The body of an eight-way network jack (1,000,000 a year, dry rooms, flame class V-0) clips from behind into a 14.7 × 19.3 mm cut-out in 1.5 to 2.0 mm sheet, lets go to a finger in front, and holds an IEC 60603-7 plug against 50 N. With x across and z up from the cable axis and y back from the face, it guides eight 0.45 mm contact tips at 1.02 mm pitch pressing up at z −2.9, takes a carrier 9.8 mm wide (y 4.4 to 16.7, z −5.5 to 4.1), and stops a 14.2 × 17 mm board at y 16.7 (its press-fit tails, at x ±1.6 and ±4.8, z ±6.5, stand forward to y 15.9), retained by a block whose barbs reach x ±7.95 at y 16.8. Two upright 2.4 mm axles at x ±7.4, y 14.4 pull rearward with 185 N each; turned 150° open, they enter sideways on flats 1.7 mm apart (2.05 mm beyond z ±8.8).

Springy snaps, thin walls and V-0 together point to moulded polycarbonate. A rigid lug, 1.7 mm high, hooks the cut-out's upper edge, and a latch underneath takes the lower one. The latch is 8.4 mm wide, 1.3 mm thick and 9.6 mm long to its 0.9 mm hook, so a finger frees it with about 13 N at 2.3 % strain, lifting the hook 1.1 mm. Side stops sit 2.1 mm behind lug and hook, for the thickest sheet.

The plug's latch catches behind two shoulders, each 1.12 × 0.9 mm: 50 N gives 25 MPa. Contact tips run in 0.6 mm slots under a ramped comb, whose pointed ribs continue to the floor.

The bearings are 2.6 mm bores with side mouths of 1.8 mm. They keep the axle by 0.6 mm, yet pass its flats, springing by 0.25 mm at the wider ends. The rear edges of the barbs' windows lean 15 degrees, so a pull on the block draws its barbs further in.

CAD program (CadQuery, mm):

```python
"""Housing."""

import cadquery as cq
from math import radians, sqrt, tan

DRAFT, WALL, PLAY = 0.5, 1.2, 0.2
EDGE_R, BLEND = 0.4, 0.3
LEAD = 0.25  # length of the points on the comb's ribs, which lead the contacts in
SHUT = 3  # lean of the edges along which the halves of a mould shut on each other
NOSE_W, NOSE_H, NOSE_TOP = 14.5, 16.1, 9.4
NOSE_BOTTOM = NOSE_TOP - NOSE_H
PANEL_Y = (7.6, 9.7)  # the panel lies between lug and stops
LABEL_W, LABEL_Z, LABEL_D = 11.9, (-5.9, -1.6), 0.2
WELL_Z, WELL_END = 6.9, 13.2
HOOD_W, RIM, LUG_TOP = 8.5, 1.1, 1.1
LUG_W, LUG_H, LUG_FOOT, LUG_RIB = 7.7, 1.7, 0.4, 0.8
STOP_T, STOP_R, STOP_WEB_Z = 1.1, 1.2, 5.0
LATCH_W, LATCH_TIP, LATCH_Z, HOOK_H, HOOK_LAND = 8.4, 4.6, -10.0, 0.9, 0.6
LATCH_T, LATCH_ROOT, SLIT = 1.3, 17.2, 1.0
LATCH_TIP_Z = (-8.7, -8.45)  # the turned-up tip meets the nose before the lug can leave the panel
PLUG_W, PLUG_H, FLOOR_Z, PITCH = 11.9, 6.8, -1.0, 1.02
ROOF_Z = FLOOR_Z + PLUG_H
KEY_W, KEY_Z, NOTCH_W, NOTCH_Z, CATCH_Y = 6.3, 7.4, 4.06, 8.3, 2.4
PLUG_STOP_Y, PLUG_STOP_Z, PLUG_END = 8.6, 2.6, 10.8
PIN_X = {pin: (4.5 - pin) * PITCH for pin in range(1, 9)}
COMB_END, COMB_Z, COMB_T, COMB_SLOT = 4.0, (-2.9, -1.2), 0.6, 0.6
TOOTH_L, TOOTH_H, TOOTH_TIP = 0.9, 1.1, 0.22  # the rear wall has no teeth, as the contacts widen there
RIB_END = 2.6  # under each tooth a rib runs down to the floor
ROOM_W, ROOM_Y, ROOM_Z, ROOM_TOP = 10.0, 1.5, (-5.5, 1.1), 4.4
REBATE_W, REBATE_Z = 10.7, (-1.4, -0.4)  # the opening in the cavity's floor widens to this at the plug's end
BODY_W, BOX_H, BOX_Y = 17.2, 20.4, (15.2, 20.2)
SIDE_X, INNER_X, INNER_Z = BODY_W / 2, BODY_W / 2 - WALL, BOX_H / 2 - WALL
FLANGE_Y, FLANGE_X, FLANGE_R, GAP_H = 11.9, 4.5, 1.8, 7.0
AXLE_X, AXLE_Y, AXLE_D = 7.4, 14.4, 2.4
BEARING_R = (AXLE_D + PLAY) / 2
MOUTH = 1.8
WINDOW_Y, UNDERCUT = (15.6, 17.0), 15  # where the terminal block's barbs catch; a pull draws them further in
TAIL_ROOM_W, TAIL_ROOM_Y, TAIL_ROOM_TOP, SILL_Z = 11.4, 15.7, 7.8, -8.8
BOARD_Y = 16.7
TOE_Y = (1.7, 2.3)
WING_H = 25.2


def both(size):
    return -size / 2, size / 2


def lean(length, angle=DRAFT):
    """What the draft takes from a face over this length."""
    return length * tan(radians(angle))


LATCH_WAY = both(KEY_W + 2 * lean(BOARD_Y - CATCH_Y)), (CATCH_Y, BOARD_Y), (ROOF_Z - BLEND, NOTCH_Z + lean(BOARD_Y - CATCH_Y))
REBATE = both(REBATE_W), (ROOM_Y, PLUG_END), REBATE_Z
BOX_ROOM = both(2 * INNER_X), (BOARD_Y, BOX_Y[1]), both(2 * INNER_Z)
TAIL_ROOM = both(TAIL_ROOM_W), (TAIL_ROOM_Y, BOARD_Y), (SILL_Z, TAIL_ROOM_TOP)


def pad(xs, ys, zs, narrows=None, r=0, shuts=""):
    """A rectangle extruded between these bounds; with narrows ("-X", "+Y", ...) it is drafted that way from its full size.
    The sides named in shuts ("-Z", "-X+X", ...) lean as a shut-off does."""
    spans = [sorted(s) for s in (xs, ys, zs)]
    way = narrows or "+Z"
    k, sign = "XYZ".index(way[1]), int(way[0] + "1")
    centre, size = [sum(s) / 2 for s in spans], [b - a for a, b in spans]
    centre[k] -= sign * size[k] / 2
    axes = [(1, 0, 0), (0, 1, 0), (0, 0, 1)]
    normal = tuple(sign * a for a in axes[k])
    base = cq.Workplane(cq.Plane(tuple(centre), axes[k - 2], normal))
    if not shuts:
        outline = cq.Sketch().rect(size[k - 2], size[k - 1])
        if r:
            outline = outline.vertices().fillet(r)
        return base.placeSketch(outline).extrude(size[k], taper=DRAFT if narrows else 0)
    base = base.rect(size[k - 2], size[k - 1])
    centre[k] += sign * size[k]
    for i in (k - 2, k - 1):
        low, high = (lean(size[k], SHUT if side + "XYZ"[i] in shuts else DRAFT) for side in "-+")
        centre[i], size[i] = centre[i] + (low - high) / 2, size[i] - low - high
    tip = cq.Workplane(cq.Plane(tuple(centre), axes[k - 2], normal))
    return base.copyWorkplane(tip).rect(size[k - 2], size[k - 1]).loft(ruled=True)


def mirrored(half):
    """A closed outline from its right half."""
    return half + [(-x, y) for x, y in reversed(half)]


top = BOX_H / 2 - lean(BOX_Y[1] - BOX_Y[0])

# rear box, with an opening over the latch
housing = pad(both(BODY_W), BOX_Y, both(BOX_H), narrows="-Y", r=EDGE_R)
housing = housing.cut(pad(both(LATCH_W + 2 * SLIT), (BOX_Y[0], BOARD_Y), (SILL_Z, 0)))

# nose, of one section throughout: its top is drafted to the front, its underside to the rear; and its label field
section = (
    cq.Workplane("XZ", origin=(0, 0, NOSE_TOP - NOSE_H / 2))
    .rect(NOSE_W - 2 * EDGE_R, NOSE_H - 2 * EDGE_R)
    .offset2D(EDGE_R)
)
rake = cq.Vector(0, 1, lean(1)).normalized() * (BOARD_Y - PLAY)
nose = cq.Solid.extrudeLinear(cq.Face.makeFromWires(section.val()), rake)
housing = housing.union(cq.Workplane(obj=nose))
housing = housing.faces("<Y").edges().fillet(BLEND)
housing = housing.cut(pad(both(LABEL_W), (0, LABEL_D), LABEL_Z))

# panel stops
for s, edge in ((1, NOSE_TOP), (-1, NOSE_BOTTOM)):
    corners = [(PANEL_Y[1], s * (GAP_H / 2 + lean(BOX_Y[0] - PANEL_Y[1]))), (BOX_Y[0], s * GAP_H / 2), (BOX_Y[0], edge), (PANEL_Y[1], edge)]
    stop = (
        cq.Workplane("YZ", origin=(PLUG_W / 2, 0, 0))
        .polyline(corners).close()
        .extrude(SIDE_X - PLUG_W / 2)
        .edges("|X").edges("<Y").edges("<Z" if s > 0 else ">Z")
        .fillet(STOP_R)
    )
    housing = housing.union(stop).union(stop.mirror("YZ"))

# wells beside the hood, and a notch behind each upper stop
for s in (1, -1):
    housing = housing.cut(pad((s * HOOD_W / 2, s * (NOSE_W / 2 - RIM)), (RIM, WELL_END), (WELL_Z, top), "-Z"))
    housing = housing.cut(pad((s * HOOD_W / 2, s * BODY_W), (PANEL_Y[1] + STOP_T, WELL_END), (STOP_WEB_Z, top), "-Z"))
housing = housing.edges(
    cq.selectors.BoxSelector((-HOOD_W / 2 - BLEND, RIM, NOSE_TOP), (HOOD_W / 2 + BLEND, WELL_END, NOSE_TOP + BLEND))
).fillet(BLEND)

# flanges round the axles; the lower ones leave room for the latch
for inner, z0, z1 in ((FLANGE_X, STOP_WEB_Z, top), (LATCH_W / 2 + SLIT, -top, -STOP_WEB_Z)):
    flange = (
        cq.Workplane("XY", origin=(0, 0, z0))
        .polyline([(inner, FLANGE_Y), (SIDE_X, FLANGE_Y), (SIDE_X, BOX_Y[0]), (inner, BOX_Y[0])]).close()
        .extrude(z1 - z0)
        .edges("|Z and <X and <Y").fillet(FLANGE_R)
        .edges("|Z and >X and <Y").fillet(EDGE_R)
    )
    housing = housing.union(flange).union(flange.mirror("YZ"))

# blend on the box's brow, between the flanges
brow = (
    cq.Workplane("YZ", origin=(-FLANGE_X, BOX_Y[0] + EDGE_R, top + lean(EDGE_R) - EDGE_R))
    .moveTo(-EDGE_R, 0)
    .threePointArc((-EDGE_R * sqrt(0.5), EDGE_R * sqrt(0.5)), (0, EDGE_R))
    .lineTo(0, RIM)
    .lineTo(-EDGE_R, RIM)
    .close()
    .extrude(2 * FLANGE_X)
)
housing = housing.cut(brow)

# stops and flanges take the box's draft
housing = housing.intersect(pad(both(BODY_W), (-RIM, BOX_Y[1]), both(WING_H), "-Y"))

# bearings with their lips, and the windows that the terminal block's barbs catch in
bearings = (
    cq.Workplane("XY", origin=(0, 0, -BOX_H / 2))
    .pushPoints([(AXLE_X, AXLE_Y), (-AXLE_X, AXLE_Y)])
    .circle(BEARING_R)
    .extrude(BOX_H)
)
housing = housing.cut(bearings)
for s in (1, -1):
    housing = housing.cut(pad((s * AXLE_X, s * (AXLE_X + AXLE_D)), (AXLE_Y - MOUTH / 2, AXLE_Y + MOUTH / 2), both(BOX_H)))
    housing = housing.cut(pad((s * (AXLE_X - BEARING_R - PLAY / 4), s * BODY_W), (AXLE_Y - BEARING_R, WINDOW_Y[1]), both(GAP_H), "-Y"))
housing = housing.cut(pad(both(BODY_W), (WINDOW_Y[0], BOARD_Y), both(GAP_H), "-Y"))
undercut = (
    cq.Workplane("XY", origin=(INNER_X, WINDOW_Y[1], -GAP_H / 2))
    .polyline([(0, 0), (WALL, 0), (WALL, WALL * tan(radians(UNDERCUT)))]).close()
    .extrude(GAP_H)
)
housing = housing.cut(undercut).cut(undercut.mirror("YZ"))

# fixed lug, with a sloping rib at each end
lug = (
    pad(both(LUG_W), (PANEL_Y[0] - LUG_TOP, PANEL_Y[0]), (NOSE_TOP - BLEND, NOSE_TOP + LUG_H))
    .edges(">Y and >Z").fillet(BLEND / 2)
)
rib = (
    cq.Workplane("YZ", origin=(LUG_W / 2, PANEL_Y[0] - LUG_TOP, NOSE_TOP))
    .polyline([(0, -BLEND), (0, LUG_H), (-LUG_FOOT, -BLEND)]).close()
    .extrude(-LUG_RIB)
)
housing = housing.union(lug).union(rib).union(rib.mirror("YZ"))

# plug cavity, true to size at the plug's stops; those stops, the stepped slot for its latch, and a broken edge round the mouth
mouth = lean(PLUG_STOP_Y)
housing = housing.cut(pad(both(PLUG_W + 2 * mouth), (0, PLUG_END), (FLOOR_Z - mouth, ROOF_Z + mouth), "+Y"))
for s in (1, -1):
    housing = housing.union(pad((s * KEY_W / 2, s * PLUG_W / 2), (PLUG_STOP_Y, PLUG_END), (PLUG_STOP_Z, ROOF_Z)))
housing = housing.cut(pad(both(KEY_W), (0, PLUG_END), (FLOOR_Z, KEY_Z)))
housing = housing.cut(pad(both(NOTCH_W), (0, CATCH_Y), (KEY_Z, NOTCH_Z)))
housing = housing.cut(pad(*LATCH_WAY, "-Y", shuts="-Z"))
housing = housing.faces("<Y").wires(">Z").edges().chamfer(BLEND / 2)

# rooms for the carrier, the press-fit tails in front of the board, the board and the terminal block
housing = housing.cut(pad(both(ROOM_W), (ROOM_Y, BOARD_Y), ROOM_Z, "-Y", BLEND))
housing = housing.cut(pad(both(ROOM_W), (PLUG_END + RIM, BOARD_Y), (COMB_Z[0], ROOM_TOP), "-Y", BLEND))
housing = housing.cut(pad(LATCH_WAY[0], (PLUG_END + RIM, BOARD_Y), (0, KEY_Z), "-Y"))
housing = housing.cut(pad(*TAIL_ROOM))
housing = housing.cut(pad(*BOX_ROOM, "-Y", EDGE_R))

# a rebate leans the edges of the cavity's floor, and runs out to the rear
housing = housing.cut(pad(*REBATE, "-Y", shuts="-X+X+Z"))
grown = lean(BOARD_Y - PLUG_END)
housing = housing.cut(pad(both(REBATE_W + 2 * grown), (PLUG_END, BOARD_Y), (REBATE_Z[0] - grown, REBATE_Z[1] + grown), "-Y"))

# comb: the contacts' toes slide under its ramp, and stay between its pointed ribs all the way down
root, tooth = COMB_END - TOOTH_L, (PITCH - COMB_SLOT) / 2
ramp = (
    cq.Workplane("YZ", origin=(-ROOM_W / 2, 0, 0))
    .polyline([(ROOM_Y, COMB_Z[0]), (TOE_Y[1], COMB_Z[0]), (root, COMB_Z[1] - COMB_T), (root, COMB_Z[1]), (ROOM_Y, COMB_Z[1])]).close()
    .extrude(ROOM_W)
)
housing = housing.union(ramp)
for end, bottom in ((RIB_END, ROOM_Z[0]), (COMB_END, COMB_Z[1] - TOOTH_H)):
    point = (
        cq.Workplane("XY", origin=(0, 0, bottom))
        .polyline(mirrored([(tooth, ROOM_Y), (tooth, end - LEAD), (TOOTH_TIP / 2, end)])).close()
        .extrude(COMB_Z[1] - bottom)
        .val()
    )
    row = cq.Workplane("XY").rarray(PITCH, PITCH, len(PIN_X) + 1, 1).eachpoint(lambda loc: point.moved(loc))
    housing = housing.union(row)

# panel latch, freed by two slits
latch = (
    cq.Workplane("YZ", origin=(-LATCH_W / 2, 0, 0))
    .polyline([
        (BOX_Y[0], -top), (BOX_Y[0], SILL_Z), (PANEL_Y[0], LATCH_Z + LATCH_T), (LATCH_TIP, LATCH_TIP_Z[1]), (LATCH_TIP, LATCH_TIP_Z[0]),
        (PANEL_Y[0] - HOOK_LAND, LATCH_Z - HOOK_H), (PANEL_Y[0], LATCH_Z - HOOK_H), (PANEL_Y[0], LATCH_Z),
    ]).close()
    .extrude(LATCH_W)
)
housing = housing.union(latch)
for s in (1, -1):
    housing = housing.cut(pad((s * LATCH_W / 2, s * (LATCH_W / 2 + SLIT)), (FLANGE_Y, LATCH_ROOT), (-BOX_H, SILL_Z), r=EDGE_R))

result = housing
```
